Each of a drone's two booms rests on the ground through one rubber foot, and this piece joins foot to boom.

- The boom is a level aluminium tube, 24 mm in diameter, which must not be drilled here.
- The foot's seat is 70.5 mm below the boom's axis. The foot is 15 mm across and 10 mm high, with an M4 stud 10 mm long, and has to be replaceable.
- Room along the boom: a clamp ends 49 mm ahead of the foot's axis; behind it the boom is free.
- Worst landing: the whole aircraft on one foot, 118 N, with 59 N sideways at the ground.
- It hangs in the airstream and works from -30 to +40 °C, on wet ground too.
- Yearly need: 200.

With no drilling allowed, the skid is bonded, so its top is a saddle of 12.5 mm radius for a 24 mm tube. Sideways load at the ground twists it about the boom: 59 N × 80.5 mm = 4.7 N·m. Over roughly 900 mm² of glue at 12 mm radius that is about 0.44 MPa.

Frost is harder on the glue, and sets the saddle's radius. From 20 to -30 °C the PA12 shrinks more than the aluminium by 82 mm × 50 K × 0.000087 = 0.36 mm, or 0.18 mm at each end. A stiff glue in a line only 0.1 mm thick may tear off. So the saddle leaves room for 0.5 mm of elastic polyurethane glue, which shears by about a third of its thickness and still carries the 0.44 MPa. Glass beads of 0.5 mm, mixed into the glue, keep the gap while it cures.

I print it in PA12 powder, which is tough and makes the hollow shape in one piece. The body is 82 mm long and 30 mm wide, sloped in front, with a neck 20 mm wide under the tube. A pocket from above leaves 3 mm walls in the neck and a 3 mm floor.

The leg is a cone, 15 mm across at the foot and 28 mm where it joins the body, because the bending grows upwards. The side load stresses it most where the hollow begins, 10 mm above the foot: 59 × 20 / 575 = 2.1 MPa. The leg is hollow above the stud. Its 5 mm bore takes a melted-in M4 insert, so a worn foot simply unscrews.

The part in build123d (millimetres):

```python
"""Boom skid. Carries a rear foot; its origin is on the boom's axis at the skid's front end, 40 mm ahead of the foot's axis, with x aft and z up."""

from build123d import *

SIDES = (-1, 1)
SKID_BOND = 0.5  # elastic glue, as the skid shrinks more than the boom in frost
GROUND_Z = -88
SKID_FOOT_X = 775
FOOT_D = 15
FOOT_HEIGHT = 10
FOOT_STUD = 10
BOOM_Z = -7.5
BOOM_D = 24
SKID_X, SKID_WIDTH, SKID_DEPTH = (735, 817), 30, 34
FOOT_Z = GROUND_Z + FOOT_HEIGHT
ON_FLOOR = (Align.CENTER, Align.CENTER, Align.MIN)

length, top, leg = SKID_X[1] - SKID_X[0], -8, BOOM_Z - SKID_DEPTH - FOOT_Z
with BuildPart() as part:
    with BuildSketch(Plane.XZ) as side:
        Polygon((0, top), (22, -SKID_DEPTH), (length, -SKID_DEPTH), (length, top), align=None)
        fillet(side.vertices().group_by(Axis.Y)[0], 3)
    extrude(amount=SKID_WIDTH / 2, both=True)
    with BuildSketch(Plane.YZ):  # a neck under the tube, and the tube's seat
        with Locations(*[(k * SKID_WIDTH / 2, top) for k in SIDES]):
            Rectangle(SKID_WIDTH - 20, 24)
        Circle(BOOM_D / 2 + SKID_BOND)
    extrude(amount=length, mode=Mode.SUBTRACT)
    with Locations((length / 2 + 10, 0, 0)):
        Box(length - 28, 14, 2 * SKID_DEPTH - 6, mode=Mode.SUBTRACT)
    with Locations((SKID_FOOT_X - SKID_X[0], 0, FOOT_Z - BOOM_Z)):  # a hollow leg
        Cone(FOOT_D / 2, SKID_WIDTH / 2 - 1, leg, align=ON_FLOOR)
        Cylinder(2.5, leg, align=ON_FLOOR, mode=Mode.SUBTRACT)
        with Locations((0, 0, FOOT_STUD)):
            Cone(5, 6.5, leg, align=ON_FLOOR, mode=Mode.SUBTRACT)

result = part.part
```
